A drone's autopilot must be shielded from rotor vibration, which is 50 Hz in hover. It will ride on four soft gel mounts, and we need the piece between.

Datum is the middle of the mounts. They stand on a 68 x 100 mm rectangle, each with an M3 thread in its top and a stiffness of 1 N/mm. The autopilot weighs 90 g and measures 44 x 94 x 28 mm, its length along the rectangle's long side. It has two ears 2 mm thick, with M3 clearance holes 28 mm to either side of the middle. It is fixed from above, since nobody can reach below.

Room: 130 mm across, 62 mm each way lengthwise. The suspended parts should swing at half the rotor frequency or less. 100 a year.

Half of 50 Hz is 25 Hz. On 4 N/mm that asks at least 4,000/(2π × 25)² = 0.162 kg. The autopilot brings 0.09 kg, so the plate should be heavy rather than light.

A flat aluminium plate of 84 x 116 x 3 mm weighs about 78 g. Together they make 0.168 kg and swing at 24.6 Hz. At half the thickness it would be 28 Hz, too close to the rotors.

The 3 mm also gives six turns of M3 thread, so the ears screw straight into the plate from above, without nuts. Four 3.4 mm holes on the 68 x 100 mm rectangle take the screws into the mounts. The edge stands 8 mm outside those holes, and the corners have an 8 mm radius. It is laser-cut from 6061 sheet, tapped, tumbled and anodised, with no tool to pay for.

The part in build123d (millimetres):

```python
"""Autopilot plate."""

from typing import NamedTuple
from build123d import *

PILOT_SIZE = (44, 94, 28)
PILOT_PLATE = (84, 116, 3)
DAMPER_PITCH = (68, 100)
X = Vector(1, 0, 0)
Z = Vector(0, 0, 1)
SIDES = (-1, 1)
PITCH = {3: 0.5, 4: 0.7, 5: 0.8, 6: 1, 8: 1.25}
CORE = {3: 2.5, 4: 3.3, 5: 4.2, 6: 5, 8: 6.8}
CLEAR = {3: 3.4, 4: 4.5, 5: 5.5, 6: 6.6, 8: 9}


def grid(dx, dy):
    return [(sx * dx / 2, sy * dy / 2) for sx in SIDES for sy in SIDES]


def point(place, *xyz):
    return (place * Pos(*xyz)).position


def way(place, *xyz):
    return point(place, *xyz) - place.position


class Bore(NamedTuple):
    """A drilled hole. d and depth are the thread's if it is tapped; sink is a countersink's diameter."""
    at: tuple
    along: Vector
    d: float
    depth: float
    kind: str = "plain"  # plain, flat, pointed, recess (over a countersink), reamed, tapped, tapped through
    sink: float = 0

    @property
    def drilled(self):
        return self.depth + 2 * PITCH[self.d] if self.kind == "tapped" else self.depth

    def placed(self, place):
        return self._replace(at=point(place, *self.at), along=way(place, *self.along))

    def mirrored(self):
        return self._replace(at=Vector(self.at) - 2 * X * Vector(self.at).X, along=self.along - 2 * X * self.along.X)


def drill(bores):
    """Cuts the holes into the piece that is being built."""
    tools = []
    for b in bores:
        mouth = Plane(Vector(b.at), z_dir=b.along)
        tools.append(Solid.make_cylinder(b.d / 2, b.depth, mouth))
        if b.kind == "tapped":
            tools.append(Solid.make_cylinder(CORE[b.d] / 2, b.drilled - b.depth, mouth.offset(b.depth)))
        if b.kind == "pointed":
            tools.append(Solid.make_cone(b.d / 2, 0, 0.3 * b.d, mouth.offset(b.depth)))
        if b.sink:
            tools += [Solid.make_cone(b.sink / 2, b.d / 2, (b.sink - b.d) / 2, mouth), Solid.make_cylinder(b.sink / 2, 0.3, mouth.offset(-0.3))]
    add(tools, mode=Mode.SUBTRACT)


def unit_ears(size):
    return [(s * (size[0] / 2 + 6), 0) for s in SIDES]


PILOT_PLATE_BORES = [Bore((*at, PILOT_PLATE[2]), -Z, 3, PILOT_PLATE[2] + 1.5, "tapped through") for at in unit_ears(PILOT_SIZE)]


def pilot_plate_plan():
    with BuildSketch() as plan:
        RectangleRounded(*PILOT_PLATE[:2], 8)
        with Locations(*grid(*DAMPER_PITCH)):
            Circle(CLEAR[3] / 2, mode=Mode.SUBTRACT)
    return plan.sketch


with BuildPart() as plate:
    extrude(pilot_plate_plan(), PILOT_PLATE[2])
    drill(PILOT_PLATE_BORES)

result = plate.part
```
